Two 4.5 mm battery leads and a pair of 1.4 mm throttle wires double back at a 13.5 mm radius into the cut end of a drone's arm tube, and vibration would saw them on its edge; this part protects them. The tube is 35 ±0.1 mm outside and at least 30 mm inside, and pushes the part against a shoulder with a 33.1 mm opening, in a bore of 35.1 mm. The throttle wires' plug, 2.7 × 7.9 mm in section, must pass through first; the unit works outdoors from -10 to 40 °C, and 1,500 are needed a year.

The leads need a smooth, insulating surface between them and the tube's edge. A ring moulded in PA6-GF30 gives that straight from the tool, except for any flash at the collar's end (see below), and every face draws along its axis, so the tool needs no slides.

The rim is 34.8 across and 1.2 thick. It is trapped between tube and shoulder, so the tube's push goes through flat faces. At the tube's own 35 it would have only 0.1 to spare in the bore, and moulding scatter of about ±0.15 with up to 0.1 of swelling in damp air can take more than that, so some rings would jam on their way in. At 34.8 it has 0.3 to spare, of which they take 0.25 at most. Inside the shoulder's opening the face rises to a crown 1.8 high, with a radius of about 9, and falls to the eye. It meets the eye at an obtuse corner, kinder to a lead than the tube's square edge. The battery leads bear on this corner, and if it were sharp it could wear through their insulation, so it has a radius of 1. The eye narrows from 15.4 at the crown to 15.2 at the collar's end; with the opposite taper the tool would part right on the corner and could leave flash that saws the leads. As it is, the tool parts at the collar's end, where any flash must be trimmed off.

The eye is 15.2 across: the plug passes, and then two battery leads side by side take 9. A collar 2.5 long continues the eye into the tube and keeps the leads off its cut edge.

CAD program (OpenSCAD, mm):

```openscad
// Lead guide. Covers the arm tube's cut end; the leads turn over its crown and through its eye. Z runs outboard from the tube's end.

$fn = 180;

GUIDE_D = 34.8;  // 0.3 less than the bore, for moulding scatter and swelling in damp air
// the lead guide, between tube and stop
GUIDE_RIM = 1.2;
GUIDE_RIM_R = 16.3;
GUIDE_CROWN_R = 13.5;
GUIDE_CROWN = 1.8;
GUIDE_EYE_R = 7.6;
GUIDE_COLLAR_T = 1.6;
GUIDE_COLLAR_L = 2.5;
GUIDE_EYE_ROUND = 1;  // the battery leads bear here

rim = GUIDE_D / 2;
collar = GUIDE_EYE_R + GUIDE_COLLAR_T;
mouth = GUIDE_EYE_R + 0.1;  // the eye is widest at the crown, so that the tool parts at the collar's end

// centre of the circle through three points
function centre(a, b, c) =
    let (p = b - a, q = c - a)
    a + [q[1] * (p * p) - p[1] * (q * q), p[0] * (q * q) - q[0] * (p * p)] / (2 * cross(p, q));

function arc(c, r, from, to, steps, first = 0) =
    [for (i = [first:steps]) let (a = from + (to - from) * i / steps) c + r * [cos(a), sin(a)]];

// the crown's arc, from the rim to the mouth of the eye
crown_c = centre([GUIDE_RIM_R, GUIDE_RIM], [GUIDE_CROWN_R, GUIDE_CROWN], [mouth, 0]);
crown_r = norm([mouth, 0] - crown_c);
crown_end = [GUIDE_RIM_R, GUIDE_RIM] - crown_c;

// the eye's round, tangent to its drafted wall and to the crown
draft = atan2(mouth - GUIDE_EYE_R, GUIDE_COLLAR_L);
across = [cos(draft), -sin(draft)];
along = [sin(draft), cos(draft)];
offset_in = ([mouth, 0] - crown_c) * across + GUIDE_EYE_ROUND;
to_round = across * offset_in
    + along * sqrt(pow(crown_r - GUIDE_EYE_ROUND, 2) - pow(offset_in, 2));
tangent = atan2(to_round[1], to_round[0]);

module section() {
    polygon(concat(
        arc(crown_c + to_round, GUIDE_EYE_ROUND, 180 - draft, tangent, 16),
        arc(crown_c, crown_r, tangent, atan2(crown_end[1], crown_end[0]), 32, first = 1),
        [
            [rim - 0.3, GUIDE_RIM],
            [rim, GUIDE_RIM - 0.3],
            [rim, 0],
            [collar + 0.1, 0],
            [collar, -GUIDE_COLLAR_L],
            [GUIDE_EYE_R, -GUIDE_COLLAR_L]
        ]
    ));
}

module guide() {
    rotate_extrude() section();
}

guide();
```
